Please design the inlet-side cover for a slurry pump that circulates water and glass bead, 130 L/min at 1.5 bar and 40 °C, six hours a day.

The pump casing is 330 mm across and open on this side; its cavity reaches out to 282 mm. Eight M8 bolts on a 308 mm circle run through casing and cover. Behind the cover they also hold a steel ring, 330 mm outside and 120 mm inside, that backs it up.

The impeller is 240 mm across. Its open vanes start 33 mm from the axis and run 2 mm from the casing's open face, so the cover's inner face must be flat. The impeller's nut, 24 mm across flats, sticks out along the axis through the inlet.

The cover wears and will be replaced as a spare. 40 pumps a year, plus spares.

Bead scours the face next to the vanes, so the cover is polyurethane, which yields under the grains. It is poured in a simple open mould: at this volume that costs little, and the shape is a plain disc.

It is 330 mm across and 16 mm thick, flat on both faces. The thickness leaves material to wear. The steel ring behind it carries the pressure: at most 0.15 MPa on 58,600 mm², or 8.8 kN, shared by eight bolts at 1.1 kN each. Only the rim between 70 and 120 mm stands free, and there the pressure is lowest.

The inlet is 70 mm, which matches the start of the vanes. Less the nut it leaves about 3,300 mm², so the slurry enters at some 0.7 m/s. Its outer edge is rounded to 8 mm to lead the flow in.

Eight holes of 9 mm take the bolts. With no other feature to line up, the cover fits in any of eight positions.

The model, in CadQuery:

```python
"""Suction cover."""

import cadquery as cq

M8 = (8, 1.25)
CLEAR = {M8: 9}  # holes for screws to ISO 273
VOLUTE_BOLTS = (308, 8, 22.5)
VOLUTE_D = 330
SUCTION_T = 16
EYE = 70

bolt_d, bolt_count, bolt_start = VOLUTE_BOLTS

cover = (
    cq.Workplane("XY")
    .circle(VOLUTE_D / 2)
    .circle(EYE / 2)
    .extrude(SUCTION_T)
    .faces("<Z")
    .edges(cq.selectors.RadiusNthSelector(0))
    .fillet(8)
)
cover = (
    cover.faces(">Z")
    .workplane(origin=(0, 0, 0))
    .polarArray(bolt_d / 2, bolt_start, 360, bolt_count)
    .hole(CLEAR[M8])
)

result = cover
```
